A safety scanner hangs upside down under the deck of a delivery cart and needs a carrier, 40 a year. The deck's underside is z = 0; the scanner's centre is x = y = 0, with y forward.

- Deck: four M4 threads at x = ±32, y = ±26
- Scanner: 1.2 kg, 102 mm wide and 105 mm long, its base at z = −10
- Its M5 threads are in both sides, at y = ±24, z = −48
- The scan plane must be adjustable by at least half a degree in pitch and roll
- The view below z = −98 stays free
- The cart knocks over 15 mm sills

The threads lie in the deck and in the scanner's two sides, so a U joins them with the least metal. I laser-cut it from 3 mm 5052-H32, which bends well, and fold two legs down 102 mm apart, with an inside radius of 4 mm.

The top is 3 mm thick and the M4 cap heads under it are 4 mm high. They end at z = −7 and clear the scanner's base by 3 mm. The bends end at the same height, so the scanner's edges don't foul them.

The legs reach z = −62, which leaves metal below the side screws and keeps far above the view. Their holes are 6.5 mm for M5 screws. Over the 48 mm between two screws that allows 1.5 / 48, or 1.8° of pitch either way, and across the scanner 0.8° of roll. Washers under the heads cover the play.

CAD program (CadQuery, mm):

```python
"""Scanner bracket."""

import cadquery as cq

CLEAR = {3: 3.4, 4: 4.5, 5: 5.5, 6: 6.6}

SCANNER_W = 102
SCANNER_BRACKET_T = 3

t = SCANNER_BRACKET_T
height, depth = 62, 76
bend = 4  # inside radius

inside = (
    cq.Workplane("XY", origin=(0, 0, -t))
    .box(SCANNER_W, depth, height - t, centered=(True, True, False))
    .translate((0, 0, t - height))
    .edges("|Y and >Z")
    .fillet(bend)
)
bracket = (
    cq.Workplane("XY", origin=(0, 0, -height))
    .box(SCANNER_W + 2 * t, depth, height, centered=(True, True, False))
    .edges("|Y and >Z")
    .fillet(bend + t)
    .cut(inside)
)

bracket = (
    bracket.faces(">Z")
    .workplane(origin=(0, 0, 0))
    .rarray(64, 52, 2, 2)
    .hole(CLEAR[4])
)
bracket = (
    bracket.faces(">X")
    .workplane(origin=(0, 0, -48))
    .pushPoints([(-24, 0), (24, 0)])
    .hole(6.5)  # room to level the scan plane
)

result = bracket
```
